- Quick coupling under a drone's belly for camera heads and other payloads, changed by hand.
- Datum: the belly's plane and the coupling's axis, z up.
- The frame holds it with four M4 screws from above, on a 30 mm radius at 45° and so on.
- The payload's plug has a spigot 72.9 mm across and 14 mm long. Its shoulder, 75 mm across, must be drawn against the coupling's mouth at z = -30.
- A 4 mm pin sticks out of the spigot towards -x, 10 mm above the shoulder.
- The spigot has three 90° countersinks, 6 mm wide, 6.7 mm above the shoulder, at 90°, 225° and 315°.
- Payload up to 8 kg, with landings at 0.5 m/s.
- Rain, grit, gloves; -20 to 55 °C.
- 120 a year.

The plug must go in one way only, sit without play and come off by hand. A turned ring in aluminium 6061-T6 gives the close bore: 73 mm for a 72.9 mm spigot.

Three M5 threads lead cone-point thumb screws through the wall, 7 mm above the mouth. The plug's countersinks lie 0.3 mm lower. The cones therefore bear on their upper flanks and draw the shoulder tight against the mouth. The ring is 83 mm across, which leaves 5 mm of wall for these threads.

A 4.2 mm slot at -x takes the plug's pin and opens by 2.5 mm to each side at the mouth, so the pin finds it without looking.

The floor is 4.5 mm thick for the frame's M4 threads. Above the bore an 80 mm recess thins the wall to 1.5 mm and saves mass. That wall still has 384 mm² of section, so 78 N of payload gives 0.2 MPa, which leaves ample room for a landing's jolt.

The model, in CadQuery:

```python
"""Payload socket."""

import math
import cadquery as cq

BELLY_Z = 352
MOUNT_D, MOUNT_H, MOUNT_BORE, MOUNT_TOP, MOUNT_SCREW_R = 83, 30, 73, 4.5, 30
LOCK_Z = 329
LOCK_ANGLES = (90, 225, 315)
MOUNT_KEY = (4, 8)
MOUNT_FLARE = 2.5
MOUNT_RECESS = (80, 10)
PLUG_ENTRY = 14


def polar(r, angle):
    return r * math.cos(math.radians(angle)), r * math.sin(math.radians(angle))


def diagonal(r):
    return [polar(r, 45 + 90 * k) for k in range(4)]


KEY_SLOT = (MOUNT_KEY[0] + 0.2, PLUG_ENTRY - MOUNT_KEY[0] / 2 + 0.5)

r, bore, recess, half = MOUNT_D / 2, MOUNT_BORE / 2, MOUNT_RECESS[0] / 2, KEY_SLOT[0] / 2
section = [(MOUNT_SCREW_R - 5, 0), (r, 0), (r, 1 - MOUNT_H), (r - 1, -MOUNT_H), (bore + 0.6, -MOUNT_H), (bore, 0.6 - MOUNT_H), (bore, -MOUNT_TOP - MOUNT_RECESS[1]),
           (recess, -MOUNT_TOP - MOUNT_RECESS[1]), (recess, -MOUNT_TOP), (MOUNT_SCREW_R - 5, -MOUNT_TOP)]
flank = [(half + MOUNT_FLARE, -MOUNT_H), (half, MOUNT_FLARE - MOUNT_H), (half, KEY_SLOT[1] - MOUNT_H)]
slot = cq.Workplane("YZ").polyline(flank + [(-y, z) for y, z in flank[::-1]]).close().extrude(-MOUNT_D)

part = (
    cq.Workplane("XZ")
    .polyline(section)
    .close()
    .revolve(360, (0, 0), (0, 1))
    .cut(slot)
    .faces(">Z")
    .workplane(origin=(0, 0, 0))
    .pushPoints(diagonal(MOUNT_SCREW_R))
    .hole(4)  # M4
)
for a in LOCK_ANGLES:
    side = cq.Plane(origin=(*polar(r, a), LOCK_Z - BELLY_Z), normal=(*polar(1, a), 0))
    part = part.cut(cq.Workplane(side).circle(5 / 2).extrude(-8))  # M5

result = part
```
